Close a hand window in the side of a crawler's track frame. Through it a fitter reaches the bolts of the track tensioner, and otherwise slime must stay out. The window is 61 wide and 77 high in a 12 mm plate. From its centre, M8 threads lie 47.5 to each side, at 53.5 and 3.5 below and 46.5 above. A welded seam runs upright 67.5 behind the centre and must stay uncovered. The machine scrapes along sump walls, so little may stand proud. Yearly need: 80.

A flat plate is enough, since it carries no load beyond a scrape. I make it 120 × 132 from 4 mm S235, laser cut, with 8 mm corner radii so that no corner catches. Four millimetres stands little proud, yet stays flat between screws that are 50 apart up each side.

The plate overlaps the window by 24 at the top, by 27 behind and by 31 or more elsewhere, which gives a broad face for a bed of sealant. The plate needs that, since dry steel on steel lets thin slime seep in. Its rear edge stops 10 short of the seam's middle and lies 10 from its holes' centres. With 15 there, as at the front, it would stop only 5 short: a 60° V weld through 12 mm plate is 14 wide or more, so the plate would cover at least 2 of the bead and rock on it. The six holes are 9 mm, for M8 screws with normal play, and their centres lie 15 or 16 from the other three edges.

The part in CadQuery (millimetres):

```python
"""Yoke cover, seen from the side: x runs forward and y up, and the window's centre is at (542.5, 223.5)."""

import cadquery as cq

CLEAR = {6: 6.6, 8: 9, 10: 11, 12: 13.5, 16: 17.5, 20: 22, 24: 26}  # ISO 273 medium


def grid(xs, ys):
    return [(x, y) for x in xs for y in ys]


COVER_T = 4
YOKE_COVER_SCREWS = grid((495, 590), (170, 220, 270))


def oblong(x0, y0, x1, y1, thick, radius):
    """A plate with rounded corners, standing on the XY plane."""
    return (
        cq.Workplane("XY")
        .moveTo((x0 + x1) / 2, (y0 + y1) / 2)
        .rect(x1 - x0, y1 - y0)
        .extrude(thick)
        .edges("|Z")
        .fillet(radius)
    )


def pierce(plate, points, diameter, thick):
    """Round holes through the plate."""
    return plate.cut(cq.Workplane("XY").pushPoints(points).circle(diameter / 2).extrude(thick))


def make_yoke_cover():
    """Its rear edge stays clear of the frame's welded seam, at x = 475."""
    plate = oblong(485, 154, 605, 286, COVER_T, 8)
    return pierce(plate, YOKE_COVER_SCREWS, CLEAR[8], COVER_T)


result = make_yoke_cover()
```
